An adjustable drive plate is bolted to a hollow post on a field robot. The plate is held by friction alone, so its bolts must be really tight, and the post's thin walls can't take that. This part carries the squeeze inside the post.

- Post: 25.4 mm square tube, wall 1.5 mm.
- Bolt: M6, straight through two opposite walls. The plate lies on one wall, which keeps a 6.6 mm hole. The nut, 10 mm across flats, sits on the other, which may be opened to 12 mm.
- Clamping force: 6 kN.
- It must stay in place when the bolt is taken out.
- It is fitted after the post is painted, and lives outdoors.
- Quantity: 320 a year.

The squeeze has to pass from the wall under the plate to the nut without loading the post's sides. The sleeve enters through the nut's wall and stops against the inside of the other. Its length is therefore 25.4 - 1.5 = 23.9 mm, which brings its end flush under the nut.

It is turned from bar, 10.04 mm outside for a 10 mm hole. The 0.04 mm of interference holds it when the bolt is out. The 6.6 mm bore clears the M6 bolt.

With 0.3 mm chamfers the end face has about 29 mm² left, so 6 kN makes 205 MPa, and about 280 MPa under the nut, whose bearing face may be only 8.9 mm across. Mild steel would yield there; C45 has room to spare. The chamfer also leads the sleeve into its hole. Zinc plating protects it, since paint would spoil the press fit.

The model, in OpenSCAD:

```openscad
// Upright sleeve.

$fn = 96;

CLEAR = 6.6;
FINE_EDGE = 0.3;
SQUARE = 25.4;
UPRIGHT_WALL = 1.5;
CRUSH_HOLE = 10;
CRUSH_TIGHT = 0.04;

// The outside and the bore, with every corner that stands out broken.
module half_section(outside, bore, end, edge) {
    polygon([
        [outside - edge, 0],
        [outside, edge],
        [outside, end - edge],
        [outside - edge, end],
        [bore + edge, end],
        [bore, end - edge],
        [bore, edge],
        [bore + edge, 0]
    ]);
}

module sleeve() {
    rotate_extrude()
        half_section((CRUSH_HOLE + CRUSH_TIGHT) / 2, CLEAR / 2, SQUARE - UPRIGHT_WALL, FINE_EDGE);
}

sleeve();
```
